Four hydraulic rods push up a load platform that tilts slightly and creeps sideways as it bends. Design the piece between rod and platform, 80 a year. The rod is 70 mm in diameter and ends in a crown of 120 mm radius with a 22 mm flat in its middle. Overhead, a PTFE-lined ring of 52 x 78 mm is fixed under the platform, 14.5 mm above that flat, and may move 5 mm any way. A tube of 18 mm diameter stands on the rod's flat and passes up through the centre. The thrust reaches 118 kN, and the place is damp.

Two motions have to be kept apart: tilting below, sliding above. The underside is a hollow seat of the crown's own 120 mm radius, 66 mm across, so it stays within the rod and lets the pad follow the platform's tilt. The top is flat for the ring.

The diameter is 94 mm. The ring's 78 plus 5 mm each way makes 88, which would just stay on the flat of a 90 mm pad, inside the 1 mm chamfer, while the pad is level. But a tilting pad also slides round the crown: its top is 134 mm from the crown's centre, so half a degree shifts it by 1.2 mm, and the tube stops it only at 2 mm, or 0.85 degrees. On 90 mm the ring could then hang 2 mm over the edge of the flat, so the diameter is 78 + 2 × (5 + 2) + 2 × 1 = 94 mm. Pressure on the ring is 118,000 / 2,655 mm² = 44 MPa, and in the seat 118,000 / 3,040 mm² = 39 MPa.

C45 bar is turned, with the seat cut as a true arc. The top is then ground and hard chromed, since the PTFE needs a smooth face that won't rust. The seat has no chrome, and dry or rusty it would no longer follow the tilt freely. So it is coated with a water-resistant molybdenum disulphide grease when the pad is fitted, and again whenever the platform is lifted off. A 22 mm bore clears the tube by 2 mm all round. The pad is 14.5 mm thick at the bore and 18.6 at its rim.

The part in CadQuery (millimetres):

```python
"""Rod pad. Spherical seat on a rod's crown; the platform's slide ring runs on its ground top. z = 0 is that top, 14.5 mm above the rod's flat."""

import math
import cadquery as cq

ROD_PAD_D, ROD_PAD_T, ROD_PAD_BORE, ROD_CROWN = 94, 14, 22, 120  # spherical seat and its radius; the ring stays on the top with 5 of creep and 2 of the pad's own slide

ROD_PAD_DISH = 66
ROD_PAD_H = ROD_PAD_T + ROD_CROWN - math.sqrt(ROD_CROWN**2 - ROD_PAD_DISH**2 / 4)

pad = (
    cq.Workplane("XY")
    .circle(ROD_PAD_D / 2)
    .extrude(-ROD_PAD_H)
    .edges("%CIRCLE")
    .chamfer(1)
    .faces(">Z")
    .workplane()
    .hole(ROD_PAD_BORE)
)
seat = cq.Workplane("XY", origin=(0, 0, -ROD_PAD_T - ROD_CROWN)).sphere(ROD_CROWN)
pad = pad.cut(seat)  # the seat has no chrome, and is greased when fitted

result = pad
```
